Behind each processor of a server stands a row of power stages, the chips that make its supply voltage. Most of their heat goes into the circuit board; a small heat sink on top should take some of the rest.

- Datum: the board's top face, at the middle of the row.
- The stages are 1 mm high and lie within 24 mm to each side of the middle.
- Threaded M3 posts stand under the board 28 mm to each side, with holes through the board above them. Screw heads are 5.6 mm across.
- A steel plate ends 17 mm in front of the row's centreline.
- Air flows from front to back, across the row. Expect about 60 W/m²K.
- The sink must not press the stages into the board when it is tightened.
- 4,000 a year, two in each server.

The sink is a bar across the air stream, 64 mm long, 8 mm wide and 11 mm high, in aluminium 6063-T6. It is sawn from rectangular bar and the slots are milled.

Twelve slots, 2.5 mm wide and 7 mm deep, leave thirteen 1.2 mm fins along the air flow. The surface is about 2,600 mm². At 60 W/m²K that sheds 0.16 W/K, or about 6 W at a 40 K rise, so the board still has to carry most of the heat.

The underside is relieved by 1.3 mm over 49 mm, 0.3 mm more than the height of the stages. The two end feet stand on the board and take the screw load. A relief of only 1 mm would leave no gap over the stages: one that stands 0.1 mm too high would be pressed into the board, and one 0.1 mm too low wouldn't touch the sink and would give it little heat. The 0.3 mm is filled with soft, non-curing thermal putty, which yields to the high stage and still reaches the low one. Above the feet the ends are only 4 mm high, with 3.4 mm holes 56 mm apart, and the screw heads clear the outer fins by 2.4 mm.

The model, in FreeCAD:

```python
"""Regulator sink."""

import FreeCAD as App
import Part
from FreeCAD import Vector

SCREW_HOLE = 3.4
VR_SCREWS = 56
STAGE_H = 1
PUTTY_T = 0.3  # soft thermal putty between the stages and the sink
VR_SIZE, VR_EAR, VR_SLOT, VR_PITCH, VR_SLOTS = (64, 8, 11), 4, 2.5, 3.7, 12
VR_COMB, VR_RELIEF = (VR_SLOTS * VR_PITCH + VR_PITCH - VR_SLOT) / 2, VR_SCREWS - 7


length, width, height = VR_SIZE
slots = [
    Part.makeBox(
        VR_SLOT,
        width,
        height - VR_EAR,
        Vector((i - (VR_SLOTS - 1) / 2) * VR_PITCH - VR_SLOT / 2, -width / 2, VR_EAR),
    )
    for i in range(VR_SLOTS)
]
screws = [
    Part.makeCylinder(SCREW_HOLE / 2, VR_EAR, Vector(x, 0, 0))
    for x in (-VR_SCREWS / 2, VR_SCREWS / 2)
]
ears = Part.makeBox(length, width, VR_EAR, Vector(-length / 2, -width / 2, 0))
comb = Part.makeBox(2 * VR_COMB, width, height, Vector(-VR_COMB, -width / 2, 0))
relief = Part.makeBox(
    VR_RELIEF, width, STAGE_H + PUTTY_T, Vector(-VR_RELIEF / 2, -width / 2, 0)
)  # over the power stages
sink = ears.fuse(comb).removeSplitter().cut(slots + [relief] + screws).removeSplitter()

result = sink
Part.show(result)
```
